Jaws press three filled cans against this wall of a robot's gripper with 2,100 N in all, and the wall must also carry the cans from below. Measured from the underside of the gripper's top plate and the row's middle, the cans' undersides lie at 559 mm; they are 296 mm wide at 302 mm pitch, weigh 21 kg each, have bottom edges rounded 22 mm, and stand off the wall on 3 mm pads. Six ribs behind the wall, at ±82, ±220 and ±384 mm, have M5 threads 104 and 530 mm down. The cans are fetched from a grate of 15 mm bars at 42 mm pitch, with a gap on the middle line; mass must be low, cans may be wet, and 1,000 walls are needed yearly.

The wall has to back the cans and reach under them between the bars. It is laser-cut from one 4.76 mm sheet of 5052-H32, which bends at 1.25 thicknesses where 6061-T6 would crack. After bending, the rib holes are drilled and countersunk, so no screw head touches a can. It is then anodised.

Twenty-one fingers, 22 mm wide at 42 mm pitch, leave 20 mm gaps for the bars. They reach 40 mm past the face. Pad and rounded edge use up 25 of that, so 15 mm lies under flat can. If five fingers carry a can at twice its weight, each sees about 33 MPa.

The wall is 926 mm wide for a row of 900. Wings bent 40 mm back stiffen its sides between the outer ribs and the edge. Eighty-one round holes take out about 2 kg. The top stays 1 mm clear of the plate, so the ribs alone carry the wall.

The part in build123d (millimetres):

```python
"""Back wall."""

from collections import namedtuple
from build123d import *

CLEAR = {3: 3.4, 4: 4.5, 5: 5.5, 6: 6.6, 8: 9, 10: 11, 12: 13.5, 16: 17.5, 20: 21, 24: 28}
PX = (1, 0, 0)
PY = (0, 1, 0)
SIDES = (-1, 1)  # left, right


def facing(point, way):
    return Plane(point, z_dir=way).location


Cut = namedtuple("Cut", "kind label mouths way d depth cored through", defaults=(0, False))
THICK = 4.76


def angle_section(leg_a, leg_b, thickness, plane, bend=1):
    """A right-angle bend with its heel at the origin and an inside radius of so many thicknesses."""
    with BuildSketch(plane) as section:
        Polygon((0, 0), (leg_a, 0), (leg_a, thickness), (thickness, thickness), (thickness, leg_b), (0, leg_b), align=None)
        fillet(section.vertices().sort_by_distance((thickness, thickness, 0))[0], bend * thickness)
        fillet(section.vertices().sort_by_distance((0, 0, 0))[0], (bend + 1) * thickness)
    return section.sketch


WALL_WIDTH = 926
WALL_HEIGHT = 564
WALL_WING = 40
WING_GAP = 24
FINGER = (22, 45)
FINGER_PITCH = 42
FINGERS = 21
WALL_SHEET = THICK
WALL_BEND = 1.25
WALL_GAP = 1
CAN_PITCH = 302
INNER_SPAR = 82
RIB_XS = [k * CAN_PITCH + s * INNER_SPAR for k in (-1, 0, 1) for s in SIDES]
WALL_BOLTS = (-104, -530)
SUNK_HEAD = 11.2
WALL_ROWS = [([(x + 36 * (row % 2), -70 - 68 * row) for x in range(-396, 397 - row % 2, 72)], 34 if row < 2 else 56) for row in range(7)]  # holes and their size
WALL_CUTS = [Cut("drill", "screws", [(x, 0, z) for x in RIB_XS for z in WALL_BOLTS], PY, CLEAR[5], WALL_SHEET, through=True)]

t = WALL_SHEET
with BuildPart() as wall:
    with Locations((0, 0, -WALL_GAP)):
        Box(WALL_WIDTH - 6 * t, t, WALL_HEIGHT - 3 * t - WALL_GAP, align=(Align.CENTER, Align.MAX, Align.MAX))
    for k in range(FINGERS):  # the comb that reaches under the cans
        extrude(angle_section(FINGER[1], 4 * t, t, Plane(((k - FINGERS // 2) * FINGER_PITCH, -t, -WALL_HEIGHT), PY, PX), WALL_BEND), FINGER[0] / 2, both=True, clean=False)
    for s in SIDES:  # stiffening wings
        extrude(angle_section(4 * t, WALL_WING, t, Plane((s * WALL_WIDTH / 2, 0, -WALL_HEIGHT / 2), (-s, 0, 0), (0, 0, s)), WALL_BEND), WALL_HEIGHT / 2 - WING_GAP, both=True)
    with BuildSketch(Plane.XZ):
        for holes, d in WALL_ROWS:
            with Locations(*holes):
                Circle(d / 2)
    extrude(amount=t, mode=Mode.SUBTRACT)
    with Locations(*[facing(mouth, PY) for mouth in WALL_CUTS[0].mouths]):
        CounterSinkHole(CLEAR[5] / 2, SUNK_HEAD / 2, t, 90)

result = wall.part
```
